Close a welded hull below and behind, between side walls whose inner faces are 394 mm apart. Datum: x forward, z up from the ground, y = 0 in the middle.

The outer face follows (x, z) = (-386, 263), (-386, 190), (-318, 100), (368, 100). From its two ends, sloping covers run toward (-216, 390) and (478, 258) and need seats. Their M6 screws sit at y ±67, 18 mm up the first slope and 36 mm up the second, with no access from inside. The side walls' flanges reach 21 mm in from the walls' inner faces, along both seats.

Tail wall: 22 mm panel fittings at y -70 and -135, and a grommet for an 8 mm hole at y 10, all at z 228; M5 screws at y 50, z 212 and 232. Floor: M8 screws at x 150 and 230, y 0.

It carries 50 kg of batteries and, in 3 g bumps, 530 N m from each track through ribs 288 mm tall. Water must get out. 60 a year.

One strip of 3 mm S235, laser-cut and folded four times, makes the tail wall, heel, floor and both cover seats. No weld then crosses the bottom, where water stands. It is powder coated after welding to the sides.

The track's moment reaches the floor as a pull of 530 / 0.288 = 1,840 N in its own plane, which is little for this sheet. The batteries ask more of it: at 3 g they press with 50 × 9.81 × 3 = 1,470 N on a square of 344 mm, midway in the 394 mm between the sides. Even if the welded edges took no moment, that makes 1,470 × (394 / 4 - 344 / 8) = 81,600 N mm on a section of 344 × 3.04² / 6 = 530 mm³, or 154 N/mm² against a yield of 235. So 3 mm holds, but 2 mm would come to 356: the thickness serves strength as well as welding and knocks.

The seats are lips of 30 mm at the tail and 50 mm at the chin. Their ends are notched by 21 to 24 mm a side, so that the side walls' flanges lie beside them. The cover screws can't be held from inside, so the lips have 8.7 mm holes for M6 clinch nuts, and the tail wall has 6.4 mm ones for M5. Three 5 mm drains lie along the middle of the floor, at x -300, -10 and 190.

CAD program (build123d, mm):

```python
"""Belly. Tail wall, floor and the lips under the tail cover and the nose, welded between the sides."""

import math
from build123d import *

WALL = 3.04
CLEAR = {3: 3.4, 4: 4.5, 5: 5.5, 6: 6.6, 8: 9, 10: 11}  # clearance holes
CLINCH_HOLE = {4: 5.4, 5: 6.4, 6: 8.7}  # for self-clinching nuts
HULL_HALF = 200
HULL_FLANGE = 24
CHIN, CREASE, NOSE, RIDGE = (368, 100), (478, 258), (478, 357), (100, 416)
SHOULDER, TAIL, HEEL, KEEL = (-216, 390), (-386, 263), (-386, 190), (-318, 100)
TAIL_LIP = 30
CHIN_LIP, CHIN_SCREW_Y, CHIN_SCREW_UP = 50, 67, 36
TAIL_SCREWS = (25, 100, 185)
SEAM_SCREW_IN, TAIL_SCREW_IN = 14, 18  # from a cross seam
PANEL_Z, PANEL_HOLE = 228, 22.3
ISOLATOR_Y, SOCKET_Y = -70, -135
AERIAL_Y = 50
AERIAL_Z = 196
AERIAL_SCREWS = (16, 36)
AERIAL_LEAD_Y = 10
DRAIN_X = (-300, -10, 190)
DRAIN = 5
PACK_X = 190
PILLAR_X = (PACK_X - 40, PACK_X + 40)
ON_FLOOR = (Align.CENTER, Align.CENTER, Align.MIN)


def polar(radius, degrees, about=(0, 0)):
    return about[0] + radius * math.cos(math.radians(degrees)), about[1] + radius * math.sin(math.radians(degrees))


def heading(a, b):
    return math.degrees(math.atan2(b[1] - a[1], b[0] - a[0]))


def beside(a, b, along, out=0):
    """The point so far along the line from a to b, and so far to its right."""
    return polar(out, heading(a, b) - 90, polar(along, heading(a, b), a))


def crossing(a, b, c, d):
    """Where the lines a-b and c-d meet."""
    share = ((c[0] - a[0]) * (d[1] - c[1]) - (c[1] - a[1]) * (d[0] - c[0])) / ((b[0] - a[0]) * (d[1] - c[1]) - (b[1] - a[1]) * (d[0] - c[0]))
    return a[0] + share * (b[0] - a[0]), a[1] + share * (b[1] - a[1])


def shifted(points, outs, closed=True):
    """The corners of a polyline whose edges are moved to their right, each by its own amount."""
    lines = [(beside(a, b, 0, out), beside(a, b, math.dist(a, b), out)) for a, b, out in zip(points, [*points[1:], points[0]], outs)]
    corners = [crossing(*before, *after) for before, after in zip(lines, lines[1:])]
    return [crossing(*lines[-1], *lines[0]), *corners] if closed else [lines[0][0], *corners, lines[-1][1]]


def face_of(edges):
    face = Face(Wire(edges))
    return face if face.normal_at().Z > 0 else -face


def contour(*corners):
    """A flat outline through corners (x, y) or (x, y, radius)."""
    runs = []
    for before, corner, after in zip(corners[-1:] + corners[:-1], corners, corners[1:] + corners[:1]):
        at, radius = Vector(*corner[:2]), corner[2] if len(corner) > 2 else 0
        back, on = (Vector(*before[:2]) - at).normalized(), (Vector(*after[:2]) - at).normalized()
        half = math.radians(back.get_angle(on)) / 2
        reach = radius / math.tan(half)
        runs.append((at + back * reach, at + (back + on).normalized() * (radius / math.sin(half) - radius), at + on * reach))
    edges = []
    for (start, middle, end), following in zip(runs, runs[1:] + runs[:1]):
        if (end - start).length > 1e-6:
            edges.append(Edge.make_three_point_arc(start, middle, end))
        if (following[0] - end).length > 1e-6:
            edges.append(Edge.make_line(end, following[0]))
    return face_of(edges)


def folded(points, thick, radius=None):
    """The section of folded sheet: its metal lies left of the polyline, and its inside radius is one thickness unless given."""
    radius = radius or thick
    other = shifted(points, [-thick] * (len(points) - 1), closed=False)
    lefts = [math.sin(math.radians(heading(b, c) - heading(a, b))) > 0 for a, b, c in zip(points, points[1:], points[2:])]
    near = [(*p, radius + thick * left) for p, left in zip(points[1:], lefts)]
    far = [(*p, radius + thick * (not left)) for p, left in zip(other[1:], lefts)]
    return contour(points[0], *near, points[-1], other[-1], *far[::-1], other[0])


SEAM_SCREWS = {
    "Nose cover": [(NOSE, RIDGE, SEAM_SCREW_IN, 0)],
    "Ridge rail": [(NOSE, RIDGE, math.dist(NOSE, RIDGE) - SEAM_SCREW_IN, 0)],
    "Shoulder rail": [(*row, side * CHIN_SCREW_Y) for row in ((RIDGE, SHOULDER, math.dist(RIDGE, SHOULDER) - SEAM_SCREW_IN), (SHOULDER, TAIL, TAIL_SCREWS[0])) for side in (-1, 1)],
    "Belly": [(*row, side * CHIN_SCREW_Y) for row in ((SHOULDER, TAIL, math.dist(SHOULDER, TAIL) - TAIL_SCREW_IN), (CHIN, CREASE, CHIN_SCREW_UP)) for side in (-1, 1)],
}


def on_hull(a, b, along, y, out=0):
    """A place on the hull's face a-b: z points out of the hull, x from a to b."""
    (x, z), (dx, dz) = beside(a, b, along, out), polar(1, heading(a, b))
    return Location(Plane((x, y, z), x_dir=(dx, 0, dz), z_dir=(dz, 0, -dx)))


def seam_screws(piece, out=0):
    return [on_hull(*screw, out) for screw in SEAM_SCREWS[piece]]


half = HULL_HALF - WALL
with BuildPart() as belly:
    with BuildSketch(Plane.XZ):
        add(folded([beside(TAIL, SHOULDER, TAIL_LIP), TAIL, HEEL, KEEL, CHIN, beside(CHIN, CREASE, CHIN_LIP)], WALL))
    extrude(amount=half, both=True)
    with Locations(*[(CHIN[0] - 8, side * half, CHIN[1] - 1) for side in (-1, 1)]):
        Box(40, 2 * HULL_FLANGE, 60, align=(Align.MIN, Align.CENTER, Align.MIN), mode=Mode.SUBTRACT)
    with Locations(*[(TAIL[0] - 1, side * HULL_HALF, TAIL[1] - 4) for side in (-1, 1)]):
        Box(40, 2 * HULL_FLANGE + 1, 40, align=(Align.MIN, Align.CENTER, Align.MIN), mode=Mode.SUBTRACT)
    with BuildSketch(Plane.YZ.offset(TAIL[0])):
        with Locations(*[(y, PANEL_Z) for y in (ISOLATOR_Y, SOCKET_Y)]):
            Circle(PANEL_HOLE / 2)
        with Locations(*[(AERIAL_Y, AERIAL_Z + up) for up in AERIAL_SCREWS]):
            Circle(CLINCH_HOLE[5] / 2)
        with Locations((AERIAL_LEAD_Y, PANEL_Z)):
            Circle(4)  # aerial lead
    extrude(amount=WALL, mode=Mode.SUBTRACT)
    with Locations(*[(x, 0, CHIN[1]) for x in PILLAR_X]):
        Cylinder(CLEAR[8] / 2, WALL, align=ON_FLOOR, mode=Mode.SUBTRACT)
    with Locations(*[(x, 0, CHIN[1]) for x in DRAIN_X]):
        Cylinder(DRAIN / 2, WALL, align=ON_FLOOR, mode=Mode.SUBTRACT)
    with Locations(*seam_screws("Belly")):
        Cylinder(CLINCH_HOLE[6] / 2, 2 * WALL + 1, mode=Mode.SUBTRACT)

result = belly.part
```
